A rover's arm swings on a vertical axis, and one part is needed to carry it and pass on the drive's torque. The shoulder's gear case stands on it at height 0, with M5 threads at (±17, ±16.5) and a slot 22.2 mm wide across its foot. Below is a fixed housing, whose top is at -11. It holds a bearing of 35 x 55 x 10 from -11 to -21, and has a 29 mm eye from -59 to -72. A worm wheel with a 20 mm bore and two opposite 6 mm keyways sits from -80 to -102. Under it follow a spacer, a 20 mm bearing from -104 to -113 and an encoder ring down to -115. In a stall, the drive twists the part with 135 N m, and the shoulder tips it with as much. The arm must lift out upwards.

The tipping moment calls for bearings far apart. With 92 mm between their middles, each takes 135 / 0.0925 = 1.5 kN.

Table and shaft are turned as one piece, so no joint has to carry both moments. 7075 keeps it light and still strong at the keys: 135 N m on two keys is 8.2 kN each, or 123 MPa on the seat's flank.

The diameters fall downwards, 68, 35, 26 and 20 mm, so the whole turret drops in and lifts out from above. The 26 mm shank clears the eye by 1.5 mm all round. Below the upper bearing it bends to about 73 MPa. The 20 mm end is worked harder: 135 N m / (pi x 20³ / 16) = 86 MPa in shear, and more at the keyseats. Its shoulder at -80 rests on the worm wheel; an M5 thread in the end takes the screw that clamps wheel, spacer, bearing and ring against it.

On top, a tongue 22.1 mm wide and 1.5 high locates the gear case. The four M5 heads are sunk into the table's underside, which passes 1 mm above the housing.

The part in FreeCAD (millimetres):

```python
"""Turntable."""

import FreeCAD as App
import Part
from FreeCAD import Vector

PITCH = {3: 0.5, 4: 0.7, 5: 0.8, 6: 1.0, 8: 1.25}
CLEAR = {3: 3.4, 4: 4.5, 5: 5.5, 6: 6.6, 8: 9}
BEARINGS = {"688": (8, 16, 5), "6804": (20, 32, 7), "6805": (25, 37, 7), "6904": (20, 37, 9), "6903": (17, 30, 7), "6907": (35, 55, 10), "6813": (65, 85, 10)}
PRESS = 0.02  # an N7 seat is so much under its ring, an m5 journal half as much over
CASE_HALF = 22
WHEEL_HALF = 11
SLOT_HALF = WHEEL_HALF + 0.1
ARM_GEAR_FOOT = 37
SEAT_Y = CASE_HALF - BEARINGS["6904"][2]
FEET = [(x, y) for x in (-17, 17) for y in (-16.5, 16.5)]
SHAFT_D = 20
KEY = 6
KEY_SEAT = 3.5
KEY_TURNS = (0, 180)
SPACER_T = SEAT_Y - WHEEL_HALF
TONGUE = 1.5
SHOULDER_Z, BASE_DRIVE_Z = 480, 352
TABLE_D, TABLE_T, TABLE_SHANK = 68, 10, 26
TABLE_Z = SHOULDER_Z - ARM_GEAR_FOOT  # the turntable's face
TABLE_SHOULDER = BASE_DRIVE_Z + WHEEL_HALF - TABLE_Z
TABLE_END = BASE_DRIVE_Z - CASE_HALF - SPACER_T + 0.3 - TABLE_Z
TURNTABLE = [(0, TABLE_END), (SHAFT_D, TABLE_END, 1), (SHAFT_D, TABLE_SHOULDER), (TABLE_SHANK, TABLE_SHOULDER, 0.5), (TABLE_SHANK, -TABLE_T - 12), (35 + PRESS / 2, -TABLE_T - 12, 0.5),
             (35 + PRESS / 2, -TABLE_T - 1), (39, -TABLE_T - 1), (39, -TABLE_T), (TABLE_D, -TABLE_T, 0.5), (TABLE_D, TONGUE), (0, TONGUE)]
X = Vector(1, 0, 0)
Z = Vector(0, 0, 1)


def pilot_drill(d, depth):
    """Diameter and full depth of the drill that opens a tapped hole."""
    return round(d - PITCH[d] + 0.01, 1), depth + 2 * PITCH[d]


def corners(profile):
    """A profile of (diameter, z) rows as points on the XZ plane, with its chamfers cut."""
    points = [Vector(row[0] / 2, 0, row[1]) for row in profile]
    out = []
    for k, row in enumerate(profile):
        beside = (points[k - 1], points[(k + 1) % len(points)])
        out += [points[k] + (p - points[k]).normalize() * row[2] for p in beside] if len(row) > 2 else [points[k]]
    return out


def turned(profile):
    """A profile revolved about the z axis."""
    points = corners(profile)
    solid = Part.Face(Part.makePolygon(points + points[:1])).revolve(Vector(0, 0, 0), Z, 360)
    if solid.Volume < 0:
        solid.reverse()
    return solid


def key_outline(width, start, end, floor):
    """A round-ended key along z, standing on x = floor."""
    r = width / 2
    low, high = start + r, end - r
    edges = [
        Part.LineSegment(Vector(floor, r, low), Vector(floor, r, high)).toShape(),
        Part.Arc(Vector(floor, r, high), Vector(floor, 0, end), Vector(floor, -r, high)).toShape(),
        Part.LineSegment(Vector(floor, -r, high), Vector(floor, -r, low)).toShape(),
        Part.Arc(Vector(floor, -r, low), Vector(floor, 0, start), Vector(floor, r, low)).toShape(),
    ]
    return Part.Face(Part.Wire(edges))


def keyseats(start, end):
    """The two round-ended keyseats of a hub in a joint's shaft."""
    seat = key_outline(KEY, start, end, SHAFT_D / 2 - KEY_SEAT).extrude(X * (SHAFT_D / 2))
    return [seat.rotated(Vector(0, 0, 0), Z, turn) for turn in KEY_TURNS]


WHEEL_KEYSEAT = (-WHEEL_HALF, WHEEL_HALF + KEY / 2)  # its key leads with a round end
TABLE_KEY_Z = BASE_DRIVE_Z - TABLE_Z
TABLE_KEYSEAT = tuple(TABLE_KEY_Z + z for z in WHEEL_KEYSEAT)
TONGUE_WIDE = 2 * SLOT_HALF - 0.1

# counterbored holes for the feet of the gear case
foot_hole = turned([(0, 0), (9.5, 0), (9.5, 6.5), (CLEAR[5], 6.5), (CLEAR[5], TABLE_T + 1), (0, TABLE_T + 1)])
table_holes = [foot_hole.translated(Vector(x, y, -TABLE_T - 1)) for x, y in FEET]

# tapped hole in the end of the shaft
core, deep = pilot_drill(5, 13)
end_hole = turned([(0, 0), (5, 0), (5, 13), (core, 13), (core, deep), (0, deep + 0.3 * core)])
table_end_hole = end_hole.translated(Vector(0, 0, TABLE_END))

table = turned(TURNTABLE)
for y in (-TONGUE_WIDE / 2 - TABLE_D, TONGUE_WIDE / 2):  # leaves the tongue that locates the gear case
    table = table.cut(Part.makeBox(TABLE_D, TABLE_D, TONGUE, Vector(-TABLE_D / 2, y, 0)))
for tool in keyseats(*TABLE_KEYSEAT) + table_holes + [table_end_hole]:
    table = table.cut(tool)

result = table.removeSplitter()
Part.show(result)
```
